Ten arc magnets are bonded round a motor's rotor core. If a bond fails at 6000 rpm, a magnet pulls outward with 17 N and must not reach the stator. One piece at each end of the core is the second hold: 200,000 a year.

Measure from the core's end face, outward. The magnets stand 1.4 mm out of it. There they are stepped down to 13.5 mm outer radius, with the inner radius at 12.04 mm; along the core they reach 14.5 mm. The core is 24 mm across. At the front end the piece must slide over a 17 mm collar of the shaft. The stator's bore is 30 mm, and the nearest fixed part is 5 mm from the core's face.

The piece sits in an alternating field and gets hot, about 100 °C.

A metal ring here would carry eddy currents, and a steel one would also short the magnets' flux. I mould it in PPS-GF40, which does neither and keeps its strength at 100 °C.

The ring has a groove that swallows the magnets' ends. Its outer lip starts at 13.55 mm radius, 0.05 mm outside the magnets' steps, and ends at 14.5 mm, flush with the magnets. It therefore takes nothing from the air gap.

The groove is 1.5 mm deep for 1.4 mm of magnet, and the difference holds glue. An inner rim of the same height stands on the core's face and is bonded there. A 1.5 mm web joins rim and lip, so the ring is 3 mm long and stays 2 mm from the nearest fixed part.

The 17.1 mm bore is straight and slides over the collar. The other walls have 1° of draft, so a plain two-plate mould makes it.

The part in OpenSCAD (millimetres):

```openscad
// Magnet retainer. End ring whose lip lies over the magnets' steps; it passes over the shaft's collar. Origin: on the stack's end

$fn = 96;

EDGE_BREAK = 0.3;
COLLAR_D = 17;
ROTOR_D = 29;
MAGNET_STEP_L = 1.5;
MAGNET_STEP = 1;
KEEPER_WEB = 1.5;
KEEPER_HUB = 1.8;
KEEPER_L = MAGNET_STEP_L + KEEPER_WEB;
GLUE_GAP = 0.05;
MOULD_DRAFT = 1;

// How far a drafted wall moves over its length.
function lean(length, degrees) = length * tan(degrees);

// A half section (radius, z) to revolve about Z.
module keeper_section() {
    bore = COLLAR_D / 2 + GLUE_GAP;
    hub = COLLAR_D / 2 + KEEPER_HUB;
    lip = ROTOR_D / 2 - MAGNET_STEP + GLUE_GAP;
    rim = ROTOR_D / 2;
    slope = lean(MAGNET_STEP_L, MOULD_DRAFT);

    polygon([
        [bore + EDGE_BREAK, 0],
        [hub, 0],
        [hub + slope, MAGNET_STEP_L],
        [lip, MAGNET_STEP_L],
        [lip + slope, 0],
        [rim, 0],
        [rim - lean(KEEPER_L, MOULD_DRAFT), KEEPER_L],
        [bore + EDGE_BREAK, KEEPER_L],
        [bore, KEEPER_L - EDGE_BREAK],
        [bore, EDGE_BREAK]
    ]);
}

module keeper() {
    rotate_extrude()
        keeper_section();
}

keeper();
```
